Each side of a vehicle's load deck needs a wall that hangs from the deck and bolts to the hull inside it. The bay behind it holds electronics that give off about 80 W and have no fan.

Datum: mid-length, at the deck sheet's underside.
- Bolts to the hull, M10: 122.5 mm down at 585 mm to either side, and 235.5 mm down at the middle. Hull and deck are weldments; allow 3 mm of error each way.
- Cross tubes pass through at -523, +42 and +543 mm, each 25.4 wide and 34.9 deep from the datum.
- End plates of the bay are welded on at 614 mm either way.
- Load: 3.3 kN downward, shared by the three bolts.
- Tyres turn 45 mm outside it.
- 40 a year.

This is a flat panel that works in shear, so I laser-cut it from 1.9 mm S235 and need no fold. It is 1,234 long, which just reaches past the end plates, and 192 deep. Only the middle bolt lies lower, and a tab 38 wide reaches down to it.

The bolt holes are 16 mm for M10, which gives the 3 mm each way; large washers cover them. Each bolt carries 1.1 kN. At the tab's hole, 22 × 1.9 mm of metal remains, so the stress is 26 MPa.

Notches in the upper edge fit the cross tubes with 0.1 mm of gap for welding. The electronics need moving air, so 92 slots of 37 × 23 mm open about 0.07 m² of the panel. They are left out beside the notches, where the tubes bring in the load.

CAD program (FreeCAD, mm):

```python
"""Skirt. x counts from mid-length and y up from the ground, so the brief's datum lies at y = PANEL_Z, 757.5."""

import FreeCAD as App
import Part
from FreeCAD import Vector

THIN = 1.9
TUBE_D = 34.925
TUBE_R = TUBE_D / 2
BEARER_W = 25.4
SEAM = 0.1  # fit-up gap of a welded seam
DECK_BOLTS = [(-585, 635), (0, 522), (585, 635)]
DECK_HOLE = 16
DECK_Z = 740
OUTRIGGER_X = (-523, 42, 543)
PANEL_Z = DECK_Z + TUBE_R
SKIRT_X, SKIRT_LOW, SKIRT_TAB = 617, 565, (38, 500)
VENT, VENT_PITCH, VENT_ROWS, FIRST_VENT = (37, 23), (54, 33), 5, (58, 592)


def mirrored(half):
    """A closed outline from its half at +x."""
    return [*half, *[(-x, y) for x, y in half[::-1] if x]]


def slot(length, width, x, y, rotation):
    """A slot through the sheet, by its overall length and its centre."""
    r = width / 2
    c = length / 2 - r
    wire = Part.Wire([
        Part.LineSegment(Vector(-c, -r, 0), Vector(c, -r, 0)).toShape(),
        Part.Arc(Vector(c, -r, 0), Vector(c + r, 0, 0), Vector(c, r, 0)).toShape(),
        Part.LineSegment(Vector(c, r, 0), Vector(-c, r, 0)).toShape(),
        Part.Arc(Vector(-c, r, 0), Vector(-c - r, 0, 0), Vector(-c, -r, 0)).toShape(),
    ])
    solid = Part.Face(wire).extrude(Vector(0, 0, THIN))
    solid.Placement = App.Placement(Vector(x, y, 0), App.Rotation(Vector(0, 0, 1), rotation))
    return solid


tab_x, tab_z = SKIRT_TAB[0] / 2, SKIRT_TAB[1]
rows = [FIRST_VENT[1] + j * VENT_PITCH[1] for j in range(VENT_ROWS)]

outline = mirrored([(tab_x, tab_z), (tab_x, SKIRT_LOW), (SKIRT_X, SKIRT_LOW), (SKIRT_X, PANEL_Z)])
points = [Vector(x, y, 0) for x, y in outline]
skirt = Part.Face(Part.makePolygon(points + points[:1])).extrude(Vector(0, 0, THIN))

notch_w, notch_h = BEARER_W + 2 * SEAM, 2 * (TUBE_D + SEAM)
cuts = [Part.makeBox(notch_w, notch_h, THIN, Vector(x - notch_w / 2, PANEL_Z - notch_h / 2, 0)) for x in OUTRIGGER_X]
for s in (-1, 1):
    vents = [(s * (FIRST_VENT[0] + (i + j % 2 / 2) * VENT_PITCH[0]), z) for j, z in enumerate(rows) for i in range(10 - j % 2)]
    cuts += [slot(*VENT, x, z, 45 * s) for x, z in vents if z < 700 or all(abs(x - o) > 36 for o in OUTRIGGER_X)]
cuts += [slot(34, 22, 0, z, 90) for z in (608, 666)]
cuts += [Part.makeCylinder(7 / 2, THIN, Vector(s * 26, z, 0)) for s in (-1, 1) for z in (577, 637)]
cuts += [Part.makeCylinder(DECK_HOLE / 2, THIN, Vector(x, z, 0)) for x, z in DECK_BOLTS]

result = skirt.cut(cuts)
Part.show(result)
```
